Please design the sliding guard over a dispenser's pump rotor, 1,000 a year. It shields top and left; front and right stay open for supply tubes. It slides back 126 mm by hand into a hood.

Datum: its top right front corner when shut; distances run left, back and down. The rotor, 30 in diameter, has its axis 80 left and 38.5 down, and moves 8 up and 37 down. The pump's plates reach 110 left and up to 11.5 down; its motor block, from 139 back, reaches 102 left and 9.5 down.

The guide starts 149 back. It holds the right edge in a groove 3.4 high and has a ledge 61 down, 119 left. The hood's slot ends 62.5 down; level with the guard's top, the hood's front is 145.7 back. In the guide are a stop slot for a 4.2 mm screw at 106.5 left, 181 back; a ball reaching 0.6 below the guard's top at 97 left, 158 back; and a reed switch for a 6 x 3 magnet at 97 left, 170 back.

Operators wipe it with 70% ethanol.

Polypropylene stands the ethanol and slides easily, and the shape suits injection moulding: a top 116 x 190 mm and one leg, both 3 mm thick, so that the top runs in the 3.4 mm groove. The leg leans out 3°, which is also its draft. The outer corner radius of 9 mm has 6 mm inside, so the wall stays even.

The leg is 61 mm deep, as far as ledge and slot allow. That doesn't hide the rotor everywhere: once the head is 15.5 mm below the top of its stroke, the rotor shows beneath the leg. The guard alone misses finger protection there: at the bottom of the stroke the rotor reaches 38.5 + 37 + 15 = 90.5 mm down, 29.5 mm below the leg. The pump head's designer is therefore asked for a screen that travels with the head: across the gap between the pump's plates, flush with their left edges, from 19 mm above the rotor's axis to 18 mm below, and removable for a change of tubes. At the bottom of the stroke it reaches from 56.5 to 93.5 mm down, so it overlaps the leg by 4.5 mm and ends 3 mm below the rotor. Without this screen the pump must not run.

The open front edge is stiffened by a rim 5 mm deep, which still passes the pump's plates, and the screen flush with them, by 1.6 mm. A finger rib 2.2 mm high lies 4 to 11 mm from the front, so it stays outside the hood when the guard is open.

Underneath, one boss gives the stop screw 11 mm of thread and another holds the magnet. A dimple 0.65 mm deep takes the ball in the shut position.

The part in build123d (millimetres):

```python
"""Rotor cover."""

from functools import cache
from math import radians, tan
from build123d import *

X, Y, Z = Vector(1, 0, 0), Vector(0, 1, 0), Vector(0, 0, 1)
CUT = Mode.SUBTRACT
WALL, DRAFT = 3, 1
COVER_W = 116
COVER_L = 190
COVER_H = 61
COVER_LIP = 5
COVER_LEAN = 3
COVER_STOP, COVER_MAGNET, COVER_DETENT = (-106.5, 181, -11), (-97, 170, -3.1), (-97, 158)


def facing(point, normal):
    return Plane(Vector(point), z_dir=normal).location


def shape(*corners):
    """A face through corners (x, y) or (x, y, radius)."""
    with BuildSketch() as sketch:
        Polygon(*[c[:2] for c in corners], align=None)
        for c in corners:
            if c[2:] and c[2]:
                fillet(sketch.vertices().sort_by_distance((*c[:2], 0))[0], c[2])
    face = sketch.face()
    return face if face.normal_at().Z > 0 else -face


def rect(x0, x1, y0, y1, r=0):
    return shape((x0, y0, r), (x1, y0, r), (x1, y1, r), (x0, y1, r))


def disc(x, y, d):
    return Pos(x, y) * Face(Wire.make_circle(d / 2))


def raise_z(face, z0, z1, draft=0, mode=Mode.ADD):
    """Extrudes a plan from z0 to z1; a positive draft narrows it on the way."""
    extrude(Pos(Z=z0) * (face if z1 > z0 else -face), abs(z1 - z0), taper=draft, mode=mode)


def push_y(face, y0, y1, mode=Mode.ADD):
    """Extrudes a front view (x, z) from y0 to y1."""
    extrude(Pos(Y=y0) * (Plane.XZ * face), y1 - y0, dir=Y, mode=mode)


def push_x(face, x0, x1, mode=Mode.ADD):
    """Extrudes a side view (y, z) from x0 to x1."""
    extrude(Pos(X=x0) * (Plane.YZ * face), x1 - x0, dir=X, mode=mode)


def drill(points, along, *steps):
    """Holes at the points, in steps of (diameter, depth)."""
    for d, depth in steps:
        with Locations(*[facing(p, along) for p in points]):
            Cylinder(d / 2, depth, align=(Align.CENTER, Align.CENTER, Align.MIN), mode=CUT)


def leg_x(z):
    """The outside of the cover's leg at height z."""
    return -COVER_W + z * tan(radians(COVER_LEAN))


@cache
def cover_skin():
    with BuildPart() as skin:
        push_y(shape((0, -COVER_H), (0, 0, 1), (leg_x(0), 0, 9), (leg_x(-COVER_H), -COVER_H)), -2, COVER_L + 2)
        push_x(shape((-1.1, -COVER_H), (COVER_L + 1.1, -COVER_H), (COVER_L, 0), (0, 0)), -130, 1, Mode.INTERSECT)
        fillet([e for e in skin.faces().sort_by(Axis.Y)[0].edges() if e.center().Z > -COVER_H + 1], 0.9)
        raise_z(rect(-98, -19, 4, 11, 3.4), 0, 2.2, 20)  # finger rib
        fillet(skin.edges().group_by(Axis.Z)[-1], 1.2)
        raise_z(disc(*COVER_DETENT, 2.8), 0, -0.65, 57, CUT)
        drill([COVER_MAGNET], Z, (5.8, 4))  # open on top; the guide lies 0.4 above it all the way and keeps the magnet in
    return skin.part


def below_cover():
    """The room inside the cover's top, leg and front lip."""
    inside = lambda t: shape((30, -COVER_H - 1), (30, -t), (leg_x(-t) + t, -t, 9 - t), (leg_x(-COVER_H - 1) + t, -COVER_H - 1))
    with BuildPart() as room:
        push_y(inside(WALL), 0, COVER_L + 30)
        push_x(shape((1.6, -COVER_H - 1), (COVER_L + 30, -COVER_H - 1), (COVER_L + 30, 0), (3, 0)), -130, 30, Mode.INTERSECT)
        push_y(inside(COVER_LIP), -30, COVER_L + 30)
    return room.part


with BuildPart() as cover:
    add(cover_skin())
    add(below_cover(), mode=CUT)
    raise_z(disc(*COVER_STOP[:2], 8.8), -2, COVER_STOP[2], DRAFT)
    raise_z(disc(*COVER_MAGNET[:2], 9.5), -WALL, -5, DRAFT)
    drill([COVER_STOP], Z, (3.3, 12))
    drill([COVER_MAGNET], Z, (5.8, 4))

result = cover.part
```
